A chain sheave, 53 mm wide, turns on a bearing of 40 × 68 × 38 at its middle, on a fixed 40 mm pin between two hanger plates whose faces are 55 apart. One of these parts fills the space on each side of the bearing, so that the sheave stays centred and never rubs on the hangers; only the inner ring, 54 across, may be touched, and the load along the pin is slight. It works high on an indoor mast, and 80 are needed a year.

Each side has (55 - 38) / 2 = 8.5 mm to fill. I turn a ring 8.2 long from C45 hollow bar and blacken it. Two rings leave 0.6 of play in all, so the stack drops between the hangers without force. The sheave has 1 mm of air on each side, more than that play, so it can't reach a hanger.

The bore is 40.3, which slides over the pin without a fit. The outside is 50, smaller than the inner ring's 54, so the spacer can't touch the seal or the turning outer ring.

All edges are broken by 0.5. That helps the pin find its way through, and makes both ends alike, so the ring can't go in the wrong way round.

The model, in CadQuery:

```python
"""Sheave spacer."""

import cadquery as cq

SHEAVE_BEARING = (40, 68, 38)
SHEAVE_GAP = 55

bore = SHEAVE_BEARING[0] + 0.3
d = 50
length = (SHEAVE_GAP - SHEAVE_BEARING[2]) / 2 - 0.3
lead = 0.5

result = (
    cq.Workplane("XY")
    .circle(d / 2)
    .circle(bore / 2)
    .extrude(length)
    .faces("<Z or >Z")
    .edges()
    .chamfer(lead)
)
```
